The load-side conductor of a 100 A outdoor cutout needs a place to be clamped. It is bare, 4 to 13 mm in diameter, and can pull with 100 N in any direction.

Your part is held by an M8 carriage bolt against a flat silvered contact, 40 mm wide. Take that face and the bolt's axis as datum. Gussets 41 mm apart stand on either side, and two springs begin 13 mm above the bolt. Below, porcelain fills everything more than 31 mm from the bolt, out to 5.5 mm in front of the face.

A loose clamp, 25 mm long, 44 wide and 13 high, presses the conductor against a flat on your part. The larger conductors lie in a groove 7 mm deep in the clamp, and from 6 mm below its grooved face the clamp's ends slope back by 4 mm. The conductor runs outward, away from the porcelain, 11.5 mm to one side of the clamp's own M8 carriage bolt. The clamp must stay clear of the porcelain. Both bolts have their heads on your part, with 8 mm square necks 3 mm long, and are tightened from the nut end only. Quantity 20,000 a year, for use in rain and frost.

Conductor and contact should both lie directly on the same piece of copper, so this is one bent strip of copper ETP, 40 × 5 mm. It is stamped in a progressive die and tinned against the weather. The 9 mm square holes hold the bolts' necks, so one spanner is enough.

The foot ends 12 mm above the bolt, just short of the springs. Below the bolt the strip turns outward into a leg that slopes 12° down. Its flat is 28 mm long, enough for the clamp. The clamp's bolt sits 22 mm along the leg, which keeps the clamp about 3 mm from the porcelain even when a 13 mm conductor pushes it down.

The leg's end turns up to 52° above the level, so a conductor pulled outward and upward, no more steeply than that, bears on a 10 mm radius and not on a cut edge. One pulled straight up still bends over the tip's lower edge, and one pulled up and sideways over the lower edge of either side or a corner of the tip. Left sharp, these would nick it, so from the clamp outward all of them are rounded to 2 mm, coined in the die before the strip is bent. A 100 N pull over the tip, along the middle of a 13 mm conductor, has a lever of up to 62 mm to the frame bolt, giving 100 × 62/(31 × 5²/6) = 48 MPa across its hole. Inside bend radii equal the thickness.

The model, in FreeCAD:

```python
"""Lower terminal.

X runs outward along the frame bolt's axis, and Y up. The contact's face is at X = 11.5, in front of the insert and web that the bolt also clamps."""

from math import cos, radians, sin

import FreeCAD as App
import Part
from FreeCAD import Vector

INSERT_T = 8
SQUARE_HOLE = 9
STRIP_T = 1.5
FOOT = 12
TERMINAL_T = 5
LOWER_W, LOWER_LEG_Y, LOWER_LEG_ANGLE, LOWER_LEG_L, LOWER_STUD, LEAD_ANGLE, LEAD_L = 40, -25, -12, 39, 22, 52, 20
WEB_T = 6
EDGE_R = 2


def polar(r, angle, start=Vector(0, 0, 0)):
    return start + Vector(r * cos(radians(angle)), r * sin(radians(angle)), 0)


def bend(corner, before, after, radius):
    """Start, middle and end of one face's arc where the middle line turns left at a corner."""
    halfway = (before + after) / 2
    middle_radius = TERMINAL_T + TERMINAL_T / 2
    centre = polar(middle_radius / cos(radians((after - before) / 2)), halfway + 90, corner)
    return [polar(radius, angle - 90, centre) for angle in (before, halfway, after)]


def line(start, end):
    return Part.LineSegment(start, end).toShape()


def arc(points):
    return Part.Arc(*points).toShape()


def square_hole(middle, angle):
    """Cutter through the strip, centred on its middle line."""
    box = Part.makeBox(SQUARE_HOLE, 2 * TERMINAL_T, SQUARE_HOLE,
                       Vector(-SQUARE_HOLE / 2, -TERMINAL_T, -SQUARE_HOLE / 2))
    box.Placement = App.Placement(middle, App.Rotation(Vector(0, 0, 1), angle))
    return box


LOWER_FOOT = INSERT_T / 2 + WEB_T + STRIP_T + TERMINAL_T / 2
LOWER_KNEE = Vector(LOWER_FOOT, LOWER_LEG_Y, 0)
LOWER_BOLT = Vector(LOWER_FOOT, 0, 0)
CLAMP_STUD = polar(LOWER_STUD, LOWER_LEG_ANGLE, LOWER_KNEE)

toe = polar(LOWER_LEG_L, LOWER_LEG_ANGLE, LOWER_KNEE)
tip = polar(LEAD_L, LEAD_ANGLE, toe)

# The section of the bent strip
foot_in = Vector(LOWER_FOOT + TERMINAL_T / 2, FOOT, 0)
foot_out = Vector(LOWER_FOOT - TERMINAL_T / 2, FOOT, 0)
knee_in = bend(LOWER_KNEE, -90, LOWER_LEG_ANGLE, TERMINAL_T)
knee_out = bend(LOWER_KNEE, -90, LOWER_LEG_ANGLE, 2 * TERMINAL_T)
toe_in = bend(toe, LOWER_LEG_ANGLE, LEAD_ANGLE, TERMINAL_T)
toe_out = bend(toe, LOWER_LEG_ANGLE, LEAD_ANGLE, 2 * TERMINAL_T)
tip_in = polar(TERMINAL_T / 2, LEAD_ANGLE + 90, tip)
tip_out = polar(TERMINAL_T / 2, LEAD_ANGLE - 90, tip)

outline = Part.Wire([
    line(foot_out, knee_out[0]),
    arc(knee_out),
    line(knee_out[2], toe_out[0]),
    arc(toe_out),
    line(toe_out[2], tip_out),
    line(tip_out, tip_in),
    line(tip_in, toe_in[2]),
    arc(toe_in),
    line(toe_in[0], knee_in[2]),
    arc(knee_in),
    line(knee_in[0], foot_in),
    line(foot_in, foot_out),
])
bracket = Part.Face(outline).extrude(Vector(0, 0, LOWER_W))
bracket.translate(Vector(0, 0, -LOWER_W / 2))

# Past the clamp, a conductor pulled up or sideways bends over the edges that meet at the tip's lower corners.
# This end is rounded by itself, for the rounding follows the bends and would run on to the contact's face
past_clamp = Part.makeBox(100, 100, 100, Vector(0, -50, -50))
past_clamp.Placement = App.Placement(toe_out[0], App.Rotation(Vector(0, 0, 1), LOWER_LEG_ANGLE))
end = bracket.common(past_clamp).Solids[0]
edges = [edge for edge in end.Edges
         if any((Vector(v.X, v.Y, 0) - tip_out).Length < 0.01 for v in edge.Vertexes)]
bracket = bracket.cut(past_clamp).fuse(end.makeFillet(EDGE_R, edges))

# square, for the carriage bolts' necks
bracket = bracket.cut(square_hole(LOWER_BOLT, -90))
bracket = bracket.cut(square_hole(CLAMP_STUD, LOWER_LEG_ANGLE))

result = bracket
Part.show(result)
```
